I need the part that keeps two plywood decks apart at each corner of a small tracked vehicle. The decks are 4 mm thick and their facing surfaces must stand 25 mm apart. An M4 bolt runs through both, in 4.5 mm holes, and a wing nut pulls the stack together by hand with about 200 N. The upper deck comes off for service, so the part gets handled and refitted often. An end panel's inner face is 14 mm from the bolt's axis. Dry indoor use. Four per vehicle, 40 a year.

The job is pure compression round a bolt, so a plain length of tube does it. I take aluminium 6061-T6 tube, 8 mm outside with a 1.5 mm wall, sawn to 25 mm and tumbled to take off the burrs. The length is the only size that matters, because all four must match for the deck to lie flat.

The 5 mm bore drops easily over the M4 bolt, with 0.5 mm round it. The end face has 31 mm², so 200 N presses the plywood with about 6.5 MPa; that is why a hand-tightened nut suits it and a spanner doesn't. At 4 mm radius it stays 10 mm clear of the end panel.

CAD program (FreeCAD, mm):

```python
"""Tie spacer."""

import FreeCAD as App
import Part
from FreeCAD import Vector

PLY = 4
BRACKET_H = 23
WHEEL_D = 74
BELT_T = 2.5
CLEAT_T = 1.5
AXLE_Z = WHEEL_D / 2 + BELT_T + CLEAT_T
DECK_Z = 97
BELLY_Z = AXLE_Z + BRACKET_H
GAP = DECK_Z - PLY - BELLY_Z - PLY
TIE_SPACER_D = 8
TIE_SPACER_WALL = 1.5


def spacer_tube(length):
    spacer = Part.makeCylinder(TIE_SPACER_D / 2, length)
    hole = Part.makeCylinder(TIE_SPACER_D / 2 - TIE_SPACER_WALL, length + 2, Vector(0, 0, -1))
    return spacer.cut(hole)


def make_tie_spacer():
    return spacer_tube(GAP)


result = make_tie_spacer()
Part.show(result)
```
